Where the fibre's light enters a laser welding head, a body on top of the housing holds a Ø30 × 5 mm lens, takes a drawer with a protective glass, and carries the fibre's connector tube on a male M32 × 1 end 6.7 mm long. From the housing's top face on the axis of the Ø15 beam, four M3 threads lie on 42 × 21 mm, centred 1.5 mm behind the beam, and a 27 × 1.5 O-ring seals under the lens; the drawer slides in from the front at 27 mm height, with a tongue 35.8 × 11.8 mm and 39.5 mm long, a nose 4.5 mm longer and 11.8 mm wide, centred 12 mm to the right of the beam as seen from the front, and thumb screws 21.5 mm to either side. Purge air comes through an M5 fitting above the glass, the connector levers on the thread with about 1.5 N m in an emergency stop, and 200 bodies a year are made.

Lens, glass and connector share one axis, so one body should hold all three. It is a 50 × 46 × 50 mm block of 6061, machined from four sides and anodised.

From below, a Ø30.05 seat takes the lens against a shoulder. It is 1.17 mm deeper than the lens, so the housing squeezes the 1.5 mm O-ring, which presses the lens home and seals the joint. The beam's way is Ø24, well clear of the Ø15 beam.

The drawer's slot is 36 × 12 mm and leaves 7 mm at each side, enough for the M3 thumb screws. A deeper pocket on one side takes the nose, so the drawer can't go home upside down; 1.7 mm of wall remains behind it.

On top, 8.5 mm of M32 × 1 thread lets the connector tube screw down onto its shoulder, which takes the levering. The M5 air port enters just below the thread and above the slot. The four fixing screws are sunk 15 mm, clear of the tube.

The part in OpenSCAD (millimetres):

```openscad
// Collimator block.

$fn = 96;
eps = 0.01;

LEAD_IN = 0.5;
POINT = 0.3;  // a drill's cone, in diameters
RING_DEPTH = 0.78;
FLOAT = 0.3;  // behind the drawer's tongue and nose
THREAD = 0.5;  // M3
CLEARANCE = 3.4;
COUNTERBORE = 6;

HEAD_EDGE = 1;
BEAM_BORE = 24;  // for a beam of 15
OPTICS_W = 50;
OPTICS_D = 46;
OPTICS_H = 50;
OPTICS_BOLTS = [for (x = [-21, 21], y = [-9, 12]) [x, y]];
OPTICS_GRIP = 35;  // what lies between the head and the thread
LENS_D = 30;
LENS_T = 5;
LENS_RING = [27, 1.5];  // the O-ring presses the lens onto its shoulder and seals the block to the box
LENS_Z = RING_DEPTH * LENS_RING[1];
OPTICS_SOCKET = 32;
OPTICS_SOCKET_L = 7;
OPTICS_PITCH = 1;
DRAWER_Z = 27;
DRAWER_SLOT = [36, 12];
DRAWER_CORNER = 5.2;
DRAWER_L = 39.5;
DRAWER_T = 4;
DRAWER_KEY = 4.5;  // a nose on one side of the tongue: upside down, the drawer stands 4.2 out and its screws don't reach
DRAWER_KEY_X = 12;
THUMB_BOLTS = [-21.5, 21.5];  // captive behind a thread in the drawer, they are also its handles
THUMB_SIZE = 3;
THUMB_LENGTH = 12;
THUMB_TIP = 4;
PORT_AT = [3, 37];
PORT_D = 5;
BARREL_THREAD_L = OPTICS_SOCKET_L + 1.5 * OPTICS_PITCH;  // the barrel carries the fibre, so it is screwed home on its shoulder

module optics_outline() {
    offset(r = HEAD_EDGE)
        square([OPTICS_W - 2 * HEAD_EDGE, OPTICS_D - 2 * HEAD_EDGE], center = true);
}

// Lens seat, beam bore and threaded socket
module bore() {
    lens = LENS_D / 2 + 0.025;
    beam = BEAM_BORE / 2;
    socket = OPTICS_SOCKET / 2;
    core = socket - OPTICS_PITCH / 2;
    shoulder = OPTICS_H - BARREL_THREAD_L - 1.6 * OPTICS_PITCH;
    rotate_extrude()
        polygon([
            [0, -eps],
            [lens + LEAD_IN + eps, -eps],
            [lens, LEAD_IN],
            [lens, LENS_Z + LENS_T],
            [beam, LENS_Z + LENS_T],
            [beam, shoulder],
            [core, shoulder],
            [core, OPTICS_H - BARREL_THREAD_L],
            [socket, OPTICS_H - BARREL_THREAD_L],
            [socket, OPTICS_H + eps],
            [0, OPTICS_H + eps]
        ]);
}

module optics_bolts() {
    for (p = OPTICS_BOLTS) translate(p) {
        translate([0, 0, -eps])
            cylinder(d = CLEARANCE, h = OPTICS_H + 2 * eps);
        translate([0, 0, OPTICS_GRIP])
            cylinder(d = COUNTERBORE, h = OPTICS_H - OPTICS_GRIP + eps);
    }
}

// A pocket down from z = 0; its corners have radius r1 at the floor and r2 at the mouth
module pocket(size, depth, r1 = DRAWER_CORNER, r2 = DRAWER_CORNER) {
    hull()
        for (i = [-1, 1], j = [-1, 1])
            translate([i * (size[0] / 2 - DRAWER_CORNER), j * (size[1] / 2 - DRAWER_CORNER), -depth])
                cylinder(r1 = r1, r2 = r2, h = depth + eps);
}

module drawer_slot() {
    pocket(DRAWER_SLOT, DRAWER_L + FLOAT);
    translate([DRAWER_KEY_X, 0])
        pocket([DRAWER_SLOT[1], DRAWER_SLOT[1]], DRAWER_L + DRAWER_KEY + FLOAT);
    pocket(DRAWER_SLOT, 2 * LEAD_IN, DRAWER_CORNER - LEAD_IN, DRAWER_CORNER + LEAD_IN + eps);
}

// A tapped hole, with clearance for the screw's tip at its mouth
module thumb_hole() {
    clear = CLEARANCE / 2;
    r = THUMB_SIZE / 2;
    core = r - THREAD / 2;
    depth = THUMB_LENGTH - DRAWER_T + 1.5 * THREAD + 0.5;
    floor_z = depth + 2 * THREAD;
    rotate_extrude()
        polygon([
            [0, eps],
            [0, -floor_z - 2 * core * POINT],
            [core, -floor_z],
            [core, -depth],
            [r, -depth],
            [r, -THUMB_TIP - 2 * (clear - r) * POINT],
            [clear, -THUMB_TIP],
            [clear, eps]
        ]);
}

module port() {
    translate([-OPTICS_W / 2 - eps, PORT_AT[0], PORT_AT[1]])
        rotate([0, 90, 0])
            cylinder(d = PORT_D, h = (OPTICS_W - BEAM_BORE) / 2 + 4 + eps);
}

// z = 0 on the head box
difference() {
    linear_extrude(OPTICS_H) optics_outline();
    bore();
    optics_bolts();
    translate([0, -OPTICS_D / 2, DRAWER_Z]) rotate([90, 0, 0]) {
        drawer_slot();
        for (x = THUMB_BOLTS) translate([x, 0]) thumb_hole();
    }
    port();
}
```
